- Holds one end of the bolt through a shock absorber's upper eye; a second bracket holds the other end.
- Datum: the bolt's axis, 8 mm in diameter. x points away from the frame, y up.
- It lies flat on a frame plate whose face is 26 mm from the shock's middle plane.
- Two M8 screws reach the frame's slotted bars at x -82.1, y -16.1 and at x -75, y 60.
- The shock pushes with up to 1,500 N, half of it on this bracket, upward and 28 degrees outward.
- Mud, rain and vibration.
- Yearly need: 100.

Both screws lie to one side of the bolt, so the natural shape is a flat L: an upright 35 mm wide over the screws, and an arm 52 mm high out to the bolt.

The upward part of 750 N is 662 N. At the arm's root, 58 mm from the bolt, it gives 38 N m; over 6 × 52² / 6 = 2,704 mm³ that is 14 MPa. So 6 mm of 6061-T6 is ample. The screws are the busier part: they sit 76 mm apart and the lower one takes about 1.0 kN, against 1.2 kN of friction at 8 kN preload.

The outline and the two 9 mm screw holes are laser-cut. The bolt's hole is drilled to 8.1 mm, because play there would hammer with every bump. The inner corner has a 14 mm radius where the arm's stress turns into the upright; outer corners have 4 mm.

The model, in FreeCAD:

```python
"""Inner shock bracket. Here the origin is midway between the frame's two leg pivots, so the bolt's axis lies at x 298, y 193."""

import math
import FreeCAD as App
import Part
from FreeCAD import Vector

Z = Vector(0, 0, 1)


def sin(angle):
    return math.sin(math.radians(angle))


def cos(angle):
    return math.cos(math.radians(angle))


def turn(point, angle):
    return (point[0] * cos(angle) - point[1] * sin(angle), point[0] * sin(angle) + point[1] * cos(angle))


CLEAR = {3: 3.4, 4: 4.5, 5: 5.5, 6: 6.6, 8: 9, 10: 11}
PLATE = 6
TOP_W = 253
STRUT_FROM = (48, 72)
STRUT_ANGLE = 32
ARM_W = 19
BRACKET_BOLT = 198
TOP_BRACKET_BOLT = 223
CORNER_V = (102, 172, 240)
BRACKET_V = (205, 316)
BRACKET_W = (164, 216)
SHOCK_TOP = (298, 193)


def on_strut(along, off=0):
    a, b = turn((along, off), STRUT_ANGLE)
    return (STRUT_FROM[0] + a, STRUT_FROM[1] + b)


def holes(d, starts, way, length):
    return [Part.makeCylinder(d / 2, length, Vector(*p), way) for p in starts]


def slab(corners, thick):
    """A plate through the corners; the third number rounds that corner."""
    points = [Vector(x, y, 0) for x, y, r in corners]
    plate = Part.Face(Part.makePolygon(points + points[:1])).extrude(Z * thick)
    for x, y, r in corners:
        middle = Vector(x, y, thick / 2)
        plate = plate.makeFillet(r, [e for e in plate.Edges if e.CenterOfMass.distanceToPoint(middle) < 0.01])
    return plate


def at_z(points, z):
    return [(x, y, z) for x, y in points]


BRACKET_HOLES = [on_strut(BRACKET_BOLT), (TOP_BRACKET_BOLT, TOP_W)]


def shock_plate(thick):
    (v0, v1), (w0, w1), top = BRACKET_V, BRACKET_W, TOP_W + ARM_W
    bracket = slab([(v0, w0, 4), (v1, w0, 4), (v1, w1, 4), (CORNER_V[2], w1, 14), (CORNER_V[2], top, 4), (v0, top, 4)], thick)
    bracket = bracket.cut(holes(CLEAR[8], at_z(BRACKET_HOLES, 0), Z, thick))
    return bracket.cut(holes(8.1, at_z([SHOCK_TOP], 0), Z, thick))


result = shock_plate(PLATE)
Part.show(result)
```
